This piece joins a rover's axle gearbox to the wheel end. Datum: the gearbox face, on the axle's centre line.

- Gearbox: a 14 mm bore, 1 mm deep, on the centre line; four M3 threads 13 mm fore and aft, 5 mm up and down.
- Outer end at 61 mm: a plate lies on it, held by four M2.5 screws at ±6.3 x ±6.3 mm that reach 4 mm in. An 8 mm pilot comes 2 mm in.
- Drive shaft: 4.9 mm, turning on the centre line all the way through.
- Servo mount: lies on top, 9 mm above the centre line, with M3 screws at 20 and 38 mm that reach 5 mm down.
- Motor: 36 mm round, alongside, its axis 35 mm behind and 22 mm above.
- Load: 42 N upward at the wheel, 121 mm from the datum.
- Outdoors; 100 a year.

Top face and end screws ask for a square section, and 18 mm puts the top where the servo mount needs it. At the flange the wheel load bends the beam with 42 × 117 = 4.9 N m, which is only about 6 MPa. Strength isn't the issue, so I hollow it out.

An 11 mm bore runs from the gearbox end and stops 9 mm short of the outer end. From there to the pilot's seat it is 6.2 mm, which clears the shaft by 0.65 mm and leaves solid metal round the M2.5 threads. The servo screws come out into the large bore, 1.5 mm above the shaft.

The flange is 33 x 18 x 4 mm, just wide enough for its screws. A spigot of 13.96 mm, 0.9 mm long, centres it without touching the bottom of the bore.

6061-T6 mills quickly and anodises well. The beam stands upright in the machine, outer end first and flange second, so that each end's bores and holes are cut together. A third setting, with the beam lying down, drills and taps the two servo screw holes in its top.

The part in FreeCAD (millimetres):

```python
"""Long beam."""

import FreeCAD as App
import Part
from FreeCAD import Vector

PITCH = {2.5: 0.45, 3: 0.5, 4: 0.7, 10: 0.75}
RUN_OUT = 3  # pitches of core hole under a blind thread
CLEAR_M3 = 3.2
LEAD_IN = 0.3
PLATE_Y = 8
SPOOL_LIP = 14  # the gearbox's bore, which takes the beam's spigot
BEAM_W, BEAM_BORE, BEAM_ROOM, BEAM_END = 18, 6.2, 11, 53
FLANGE_W, FLANGE_T, FLANGE_SPIGOT = 33, 4, 0.9
FLANGE_SCREWS = [(x, z) for x in (-13, 13) for z in (-5, 5)]
END_SCREWS = [(x, z) for x in (-6.3, 6.3) for z in (-6.3, 6.3)]
END_THREAD, PILOT_D, PILOT_L = 5.5, 8, 7
LINK_MOUNT_T = 5
SERVO_MOUNT_SCREWS = [(0, -12), (0, -30)]
DOWN = Vector(0, 0, -1)
OUT = Vector(0, 1, 0)
IN = Vector(0, -1, 0)


def at_y(points, y):
    return [(x, y, z) for x, z in points]


def rounded_block(width, height, length, radius):
    """A block from y = 0 along y, with its four long edges rounded."""
    block = Part.makeBox(width, length, height, Vector(-width / 2, 0, -height / 2))
    long_edges = [e for e in block.Edges if abs(e.tangentAt(e.FirstParameter).y) > 0.9]
    return block.makeFillet(radius, long_edges)


def holes(part, points, way, d, depth, lead_in=0):
    """Plain holes in the part, from the points along the way."""
    for p in points:
        part = part.cut(Part.makeCylinder(d / 2, depth, Vector(*p), way))
        if lead_in:
            part = part.cut(Part.makeCone(d / 2 + lead_in, d / 2, lead_in, Vector(*p), way))
    return part


def blind_threads(part, points, way, d, depth):
    """Tapped holes with their core holes."""
    part = holes(part, points, way, d, depth)
    return holes(part, points, way, d - PITCH[d], depth + RUN_OUT * PITCH[d])


LONG_BEAM = PLATE_Y + BEAM_END
BEAM_SOLID = 9
SPIGOT_D = SPOOL_LIP - 0.04
BEAM_TOP_HOLES = [(-x, PLATE_Y - y, BEAM_W / 2) for x, y in SERVO_MOUNT_SCREWS]


def beam(length, top_holes):
    """y = 0 is the flange's face on the gearbox."""
    part = rounded_block(BEAM_W, BEAM_W, length, 1)
    part = part.fuse(rounded_block(FLANGE_W, BEAM_W, FLANGE_T, 3))
    part = part.fuse(Part.makeCylinder(SPIGOT_D / 2, FLANGE_SPIGOT, Vector(0, 0, 0), IN)).removeSplitter()
    spigot_rim = [e for e in part.Edges if abs(e.CenterOfMass.y + FLANGE_SPIGOT) < 1e-4]
    part = part.makeChamfer(LEAD_IN, spigot_rim)
    part = holes(part, [(0, 0, 0)], OUT, BEAM_BORE, length)
    part = holes(part, [(0, -FLANGE_SPIGOT, 0)], OUT, BEAM_ROOM, FLANGE_SPIGOT + length - BEAM_SOLID)
    part = holes(part, [(0, length, 0)], IN, PILOT_D + 0.05, PILOT_L - LINK_MOUNT_T + 0.5, LEAD_IN)
    part = holes(part, at_y(FLANGE_SCREWS, 0), OUT, CLEAR_M3, FLANGE_T)
    part = blind_threads(part, at_y(END_SCREWS, length), IN, 2.5, END_THREAD)
    if top_holes:
        part = holes(part, top_holes, DOWN, 3, BEAM_W / 2 - 1)
    return part.removeSplitter()


def make_long_beam():
    return beam(LONG_BEAM, BEAM_TOP_HOLES)


result = make_long_beam()
Part.show(result)
```
